Design the seat on which a tester's wiring board docks. Datum: probing centre and the head plate's floor; the board's underside is 20 above it.

A contact tower rises through the centre: body 290 across, flange 340 across and 10 high on the floor, with three M5 threads on a 160 radius, starting at 90°. The seat must hold that flange down. The floor offers eight M8 threads on a 270 radius, starting at 22.5°.

Eight M8 screws clamp the board from above at x ±92, y ±180 and ±285, reaching 13 into the seat. Four spring heads, 34 across, move up and down at x ±218, y ±150. Two cable stacks drop behind the centre, from 128 to 225 on each side, from y 198 rearward. Locating plates touch the seat at x ±290, where a handling tool also needs M8 threads at y 18 and 62, 12 up.

Probing and clamping lift it with 11 kN. Make 20 a year.

The seat sets the board parallel to the tower and takes 11 kN upward, so it is one steel plate, ground on both sides to 20 mm. It is machined on the portal mill, which suits 20 a year.

The outline is a 650 mm disc with flats at ±290 mm for the locating plates. A 290.1 mm bore guides the tower. A 341 mm recess, 10 mm deep, traps its flange and leaves 10 mm of steel above it.

Eight sunk M8 screws hold the ring down: 11 / 8 = 1.4 kN each, light for M8. The board's screws engage 13 mm. Their core holes go right through the 20 mm: blind ones, five pitches deeper than the screws, would end 0.75 mm above the underside, and the drill's point, 2 mm long, would break out there.

Through holes of 38 mm leave 2 mm round the spring heads. The two cable slots run out through the rim. The tool's M8 threads are tapped into both flats.

CAD program (CadQuery, mm):

```python
"""Dock ring."""

import cadquery as cq


def pm(half, centre=0):
    """Two places, half to each side of centre."""
    return centre - half, centre + half


PITCH = 1.25  # M8
CORE_D = 6.8
CLEARANCE = {5: 5.5, 8: 9}
CAP_HEAD = {5: 8.5, 8: 13}  # across

HEAD_FLOOR = 1040
CLAMP_X = 218
CLAMP_Y = 150
SPRING_D = 32
SPRING_POCKET = SPRING_D + 6
RING_R = 325
RING_FLAT = 290
RING_TOP = 1060
RING_HEIGHT = RING_TOP - HEAD_FLOOR
TOWER_D = 290
DOCK_TOP = 1090
RIBBON_X = (128, 225)
RIBBON_Y = (198, 342)
DOCK_BAR_X = 92
RING_HOLES = [(y, 0) for y in pm(22, 40)]
DOCK_FRAME_SCREWS = [(x, y) for x in pm(DOCK_BAR_X) for y in pm(180) + pm(285)]  # these eight clamp the board
DOCK_FRAME_REACH = 45 - (DOCK_TOP + 2 - RING_TOP)

# ring with two flats, bored for the tower
body = (
    cq.Workplane("XY")
    .circle(RING_R)
    .extrude(RING_HEIGHT)
    .intersect(cq.Workplane("XY").rect(2 * RING_FLAT, 2 * (RING_R + 1)).extrude(RING_HEIGHT))
    .cut(cq.Workplane("XY").circle((TOWER_D + 0.1) / 2).extrude(RING_HEIGHT))
    .cut(cq.Workplane("XY").circle(341 / 2).extrude(10))
)

# ribbon ways
ribbon_way = (
    cq.Workplane("XY")
    .center(sum(RIBBON_X) / 2, sum(RIBBON_Y) / 2)
    .rect(RIBBON_X[1] - RIBBON_X[0], RIBBON_Y[1] - RIBBON_Y[0])
    .extrude(RING_HEIGHT)
    .edges("|Z")
    .fillet(5)
)
body = body.cut(ribbon_way).cut(ribbon_way.mirror("YZ"))

# clamp springs
body = (
    body.faces(">Z")
    .workplane(origin=(0, 0, 0))
    .rarray(2 * CLAMP_X, 2 * CLAMP_Y, 2, 2)
    .hole(SPRING_POCKET)
)

# dock ring screws and tower screws, heads sunk from the top
body = (
    body.faces(">Z")
    .workplane(origin=(0, 0, 0))
    .polarArray(270, 22.5, 360, 8)
    .cboreHole(CLEARANCE[8], CAP_HEAD[8] + 1, RING_HEIGHT - 11)
)
body = (
    body.faces(">Z")
    .workplane(origin=(0, 0, 0))
    .polarArray(160, 90, 360, 3)
    .cboreHole(CLEARANCE[5], CAP_HEAD[5] + 1, RING_HEIGHT - 14)
)

# Threads that go two pitches past each screw, and the core drill three more.
# Under the board's screws it goes right through, as its point would break out.
for d, pitches, frame_depth in ((8, 2, DOCK_FRAME_REACH + 2 * PITCH), (CORE_D, 5, RING_HEIGHT)):
    frame_holes = (
        cq.Workplane("XY", origin=(0, 0, RING_HEIGHT))
        .pushPoints(DOCK_FRAME_SCREWS)
        .circle(d / 2)
        .extrude(-frame_depth)
    )
    side_holes = (
        cq.Workplane("YZ", origin=(RING_FLAT, 0, 12))
        .pushPoints(RING_HOLES)
        .circle(d / 2)
        .extrude(-(12 + pitches * PITCH))
    )
    body = body.cut(frame_holes).cut(side_holes).cut(side_holes.mirror("YZ"))

result = body
```
